On a welding gun, the air hose from the valve and the hose on to the cylinder's cap need a fixed meeting point, so that neither tugs on the other. Datum: the middle line of a flat pad on the cylinder, level with the midpoint between its two threads, with y along the pad's length.
- Two M6 threads in the pad, at x = 8 and y = ±56, for M6×25 screws that need 8 mm of thread.
- One hose joins at each end. Both fittings screw in along y; they are 17 mm across flats, with an M12 thread 8 mm long and an 8 mm passage.
- The pad runs from y = −90 to 80, and the fittings must stand clear of it.
- Air at 6 bar, moist at times; flow up to 2.4 l/s in the cylinder.
- Hoses and fittings are renewed in service.
- 200 a year.

A straight passage between two ports is all this needs, so I saw a piece of flat brass bar, 32 × 25 mm, to 176 mm and drill it. The passage lies 12.5 mm above the pad, so the fittings, 9.8 mm from axis to corner, turn clear of it. Brass does not rust in moist air, cuts quickly, and keeps its threads when fittings are changed.

The 8 mm passage is drilled from both ends and meets in the middle. At 2.4 l/s the air moves at 2.4 / 0.05 = 48 m/s, which is acceptable over this length. Each end is tapped M12, 10 mm deep.

The screws stand at x = 8, so I shift the passage to x = −5. The counterbores end 0.5 mm above the passage's top, so the least brass between them lies aslant: √(7.5² + 4.5²) − 4 = 4.7 mm. The heads are sunk 8 mm, with 17 mm under them, so 8 mm of each screw reaches the pad.

The part in FreeCAD (millimetres):

```python
"""Air manifold."""

import math
import FreeCAD as App
import Part
from FreeCAD import Vector

PITCH = 1.75        # M12
TAP_DRILL = 10.2    # M12
CLEARANCE = 6.6     # M6
COUNTERBORE = 11    # M6
DRILL_POINT = 118


def port(at, way, size, depth):
    """A tapped port, drilled three pitches deeper than its thread."""
    r, core = size / 2, TAP_DRILL / 2
    drilled = depth + 3 * PITCH
    point = core / math.tan(math.radians(DRILL_POINT / 2))
    thread = Part.makeCylinder(r, depth, at, way)
    drill = Part.makeCylinder(core, drilled, at, way)
    tip = Part.makeCone(core, 0, point, at + way * drilled, way)
    return [thread, drill, tip]


AIR_W, AIR_L, AIR_H = 32, 176, 25
AIR_SCREWS = [(8, -56), (8, 56)]
AIR_SEAT = 17
AIR_THREAD = 12
AIR_BORE = 8

manifold = Part.makeBox(AIR_W, AIR_L, AIR_H, Vector(-AIR_W / 2, -AIR_L / 2, 0))

cuts = []
for x, y in AIR_SCREWS:
    cuts.append(Part.makeCylinder(COUNTERBORE / 2, AIR_H - AIR_SEAT, Vector(x, y, AIR_SEAT)))
    cuts.append(Part.makeCylinder(CLEARANCE / 2, AIR_H, Vector(x, y, 0)))

for hand in (-1, 1):
    at = Vector(-5, hand * AIR_L / 2, AIR_H / 2)
    cuts += port(at, Vector(0, -hand, 0), AIR_THREAD, 10)

# the passage between the ports
cuts.append(Part.makeCylinder(AIR_BORE / 2, AIR_L, Vector(-5, -AIR_L / 2, AIR_H / 2), Vector(0, 1, 0)))

for cut in cuts:
    manifold = manifold.cut(cut)

result = manifold.removeSplitter()
Part.show(result)
```
